The power plug of a mining loader sits on the end wall of its switch box, close to where rock is thrown. It needs a roof. Dimensions are from the inlet's centre on that wall.

- The inlet has a square flange of 120 with four screws, and a body 84 wide that stands 124 out of the wall.
- Its mouth points straight down, 78 from the wall, on a neck of 80 in diameter that ends 130 below the centre. The cable's connector, about 80 in diameter, is pushed in from below by hand.
- Stones fall from above and can glance in from the sides and the rear.
- The wall is 3 mm steel and ends 103 to either side and 125 above.
- The inlet must be replaceable without removing the hood.
- Wet and dusty; 60 a year.

Stones come from above and the connector from below, so the hood is a roof with two sides and no floor. One strip of 5 mm S235, laser-cut and folded twice with an inside radius of 6, makes all three. It is welded to the box's end by its edge, along three sides, which spreads a blow over the thin wall.

The hood is 160 wide and leaves 15 mm on each side of the inlet's flange. It stands 145 out, 21 more than the inlet. The rear stays open, so the flange's screws can be reached and the inlet drawn out; against stones from there it has only the hood's overhang.

The sides reach 60 below the centre, level with the flange's lower edge. Below that the hand and the connector have free room, but the last 70 of the inlet's neck and the connector are open to stones from the sides; there they have only the roof above them. The sides must therefore become 70 longer, with 210 in place of the 140 in INLET_HOOD, so that they end level with the inlet's mouth. That covers the neck and leaves 35 free on each side of it. The hand still grips the connector below the sides, and there the connector stays open to stones.

CAD program (CadQuery, mm):

```python
"""Inlet hood. Keeps falling rock off the inlet and its connector, which hangs down under it.
The origin is the inlet's centre on the wall. Y points up and Z out of the wall."""

import cadquery as cq

CAB_T = 5
CAB_R = 6
INLET_HOOD = (145, 160, 140)

reach, width, height = INLET_HOOD
low = width / 2 - height

inside = (
    cq.Workplane("XY")
    .center(0, low)
    .box(width - 2 * CAB_T, height - CAB_T, reach, centered=(True, False, False))
    .edges("|Z and >Y")
    .fillet(CAB_R)
)
hood = (
    cq.Workplane("XY")
    .center(0, low)
    .box(width, height, reach, centered=(True, False, False))
    .edges("|Z and >Y")
    .fillet(CAB_R + CAB_T)
    .cut(inside)
)

result = hood
```
